A light sliding screen door runs on this wheel, which must be one inch (25.4 mm) across and follow a track rib 2.5 to 3 mm wide with a full-round top, holding it at least 3 mm deep. It turns on a plated steel pin of 4.3 mm diameter, between two steel faces 6.8 mm apart that are flat only out to 5 mm diameter; beyond 9.2 mm diameter the side plates stand 8.8 mm apart. The load is 18 N, at worst 54 N, outdoors in dust and rain with no oil, and 300,000 are needed a year.

Running dry on steel at 18 / (4.3 × 6.4) = 0.65 MPa suits nylon 6, and the volume pays for a mould with two slides to form the groove. The groove is 4 mm deep and 4.8 mm wide at the mouth. Its flanks slope 15 degrees so that the slides release, and the 1.6 mm bottom radius lets a 3 mm round rib sit right down.

The wheel is 6.4 mm wide, which leaves 0.4 mm of end float. Its hub reaches the full width and touches the steel faces, so the rim stays clear of the side plates even when the wheel tilts in its play. The 4.5 mm bore has 0.2 mm of clearance, for moulding tolerance and dust. Damp nylon swells, which opens the bore of a free wheel slightly; the width grows too, by 6.4 × 3% = 0.19 mm at most, and the end float takes that up.

A solid middle would sink and cool slowly. A recess 2 mm deep in each face, from 7.5 to 13 mm diameter, leaves a 2.4 mm web there.

The part in FreeCAD (millimetres):

```python
"""Wheel."""

import math

import FreeCAD as App
import Part
from FreeCAD import Vector

WHEEL_D, WHEEL_W, RIM_R = 25.4, 6.4, 0.25
GROOVE_W, RECESS_D = 4.8, 13
GROOVE_DEPTH, GROOVE_FLANK, GROOVE_R = 4, 15, 1.6
RECESS_DEPTH, RECESS_DRAFT, RECESS_R = 2, 10, 1
HUB_D, BORE_D = 7.5, 4.5

groove_inset = GROOVE_DEPTH * math.tan(math.radians(GROOVE_FLANK))
recess_inset = RECESS_DEPTH * math.tan(math.radians(RECESS_DRAFT))
groove_floor_r = WHEEL_D / 2 - GROOVE_DEPTH

# upper half of the section, from the bore out to the groove floor
half = [
    (BORE_D / 2, WHEEL_W / 2),
    (HUB_D / 2, WHEEL_W / 2),
    (HUB_D / 2 + recess_inset, WHEEL_W / 2 - RECESS_DEPTH),
    (RECESS_D / 2 - recess_inset, WHEEL_W / 2 - RECESS_DEPTH),
    (RECESS_D / 2, WHEEL_W / 2),
    (WHEEL_D / 2, WHEEL_W / 2),
    (WHEEL_D / 2, GROOVE_W / 2),
    (groove_floor_r, GROOVE_W / 2 - groove_inset),
]

points = [Vector(x, 0, z) for x, z in half + [(x, -z) for x, z in reversed(half)]]
section = Part.Face(Part.makePolygon(points + points[:1]))
wheel = section.revolve(Vector(0, 0, 0), Vector(0, 0, 1), 360)


def circles(shape):
    return [e for e in shape.Edges if isinstance(e.Curve, Part.Circle)]


# groove floor
edges = [e for e in circles(wheel) if abs(e.Curve.Radius - groove_floor_r) < 1e-3]
wheel = wheel.makeFillet(GROOVE_R, edges)

# rim
edges = [e for e in circles(wheel) if abs(e.Curve.Radius - WHEEL_D / 2) < 1e-3]
wheel = wheel.makeFillet(RIM_R, edges)

# recess floors
edges = [
    e
    for e in circles(wheel)
    if e.Curve.Radius < RECESS_D / 2 and abs(e.Curve.Center.z) < WHEEL_W / 4
]
wheel = wheel.makeFillet(RECESS_R, edges)

result = wheel
Part.show(result)
```
